Branches drag along the side of an orchard platform and could catch the caps of its fuel and oil fillers, so a guard is wanted round both. From the vehicle's mid-length, the chassis side's outer face and the ground, the caps are 76 mm across, centred at ±150 mm and 90 mm out, and end 838 mm up; the tanks' top lies at 770 mm and a chassis band overhangs from 880 mm. Between the caps a fuse box hangs on the side plate, from 15 to 115 mm ahead of mid-length and from 807 to 873 mm up. Its lid stands 44 mm out and ends 109 mm ahead; its jump-start stud reaches on to 133 mm, but only 22 mm out. The side plate has M6 threads at ±262 mm, 835 mm up, fuel and rain run over the guard, hands must reach the caps from above, and 40 are needed a year.

Spilt fuel and scraping branches would soon strip paint, so the guard is bare 304 sheet, 2 mm thick, laser cut and folded.

It is one open strip bent round both caps. Eight folds give two flat flanges for the screws, two straight ends and a shallow bow about 200 mm out from the chassis. The bow lets branches slide past, and the folds stiffen the thin sheet. About 50 mm stays free for fingers between each cap and the guard or the chassis side. Only the fuse box comes closer: its corner stands 24 mm from the front cap, which has to be gripped from its other sides.

The strip is 85 mm high, from 775 to 860 mm. That leaves 5 mm over the tanks for water to run out, puts the edge 22 mm above the caps, and keeps 20 mm under the band. Two 6.6 mm holes take the M6 screws, so the guard comes off without touching the tanks.

The part in FreeCAD (millimetres):

```python
"""Filler guard. X runs forward from the vehicle's mid-length, Z up from the ground, and Y outward from the vehicle's middle: the chassis side's outer face lies at Y = 440."""

import math

import FreeCAD as App
import Part
from FreeCAD import Vector

SIDES = (1, -1)
CLEAR = {3: 3.4, 4: 4.5, 5: 5.5, 6: 6.6, 8: 9, 10: 11, 12: 13.5, 16: 17.5}  # ISO 273 medium
SIDE_Y = 440
TANK_T = 2
FILLER_GUARD, FILLER_GUARD_Z, FILLER_SCREW = [(275, SIDE_Y + 1), (240, SIDE_Y + 1), (240, 600), (150, 626), (50, 638)], (775, 860), (262, 835)


def face_of(corners):
    """A face from corners (x, y, radius)."""
    points, edges, runs = [Vector(c[0], c[1], 0) for c in corners], [], []
    for i, corner in enumerate(corners):
        before, here, after = points[i - 1], points[i], points[(i + 1) % len(points)]
        radius = corner[2]
        if not radius:
            runs.append((here,))
            continue
        a, b = (before - here).normalize(), (after - here).normalize()
        half = a.getAngle(b) / 2
        runs.append((
            here + a * (radius / math.tan(half)),
            here + (a + b).normalize() * (radius / math.sin(half) - radius),
            here + b * (radius / math.tan(half)),
        ))
    for i, run in enumerate(runs):
        if len(run) == 3:
            edges.append(Part.Arc(*run).toShape())
        edges.append(Part.LineSegment(run[-1], runs[(i + 1) % len(runs)][0]).toShape())
    return Part.Face(Part.Wire(edges))


def strip(line, t, radius):
    """The section of a sheet of thickness t, folded along a centre line with that inside radius."""
    points, corners = [Vector(x, y, 0) for x, y in line], {1: [], -1: []}
    ways = [(b - a).normalize() for a, b in zip(points, points[1:])]
    for point, came, goes in zip(points, ways[:1] + ways, ways + ways[-1:]):
        across, turn = Vector(0, 0, 1).cross(came + goes).normalize(), came.cross(goes).z
        for side in SIDES:
            p = point + across * (side * t / 2 / math.cos(came.getAngle(goes) / 2))
            corners[side].append((p.x, p.y, 0 if abs(turn) < 1e-9 else radius if turn * side > 0 else radius + t))
    return face_of(corners[-1] + corners[1][::-1])


def cross_drill(shape, d, axis, *centres, reach=100):
    """Holes right through, along an axis."""
    return shape.cut([Part.makeCylinder(d / 2, 2 * reach, c - axis * reach, axis) for c in centres])


Y = Vector(0, 1, 0)

section = strip(FILLER_GUARD + [(-x, y) for x, y in FILLER_GUARD[::-1]], TANK_T, 3)
section.translate(Vector(0, 0, FILLER_GUARD_Z[0]))
guard = section.extrude(Vector(0, 0, FILLER_GUARD_Z[1] - FILLER_GUARD_Z[0]))
guard = cross_drill(guard, CLEAR[6], Y, *[Vector(s * FILLER_SCREW[0], SIDE_Y, FILLER_SCREW[1]) for s in SIDES], reach=5)

result = guard
Part.show(result)
```
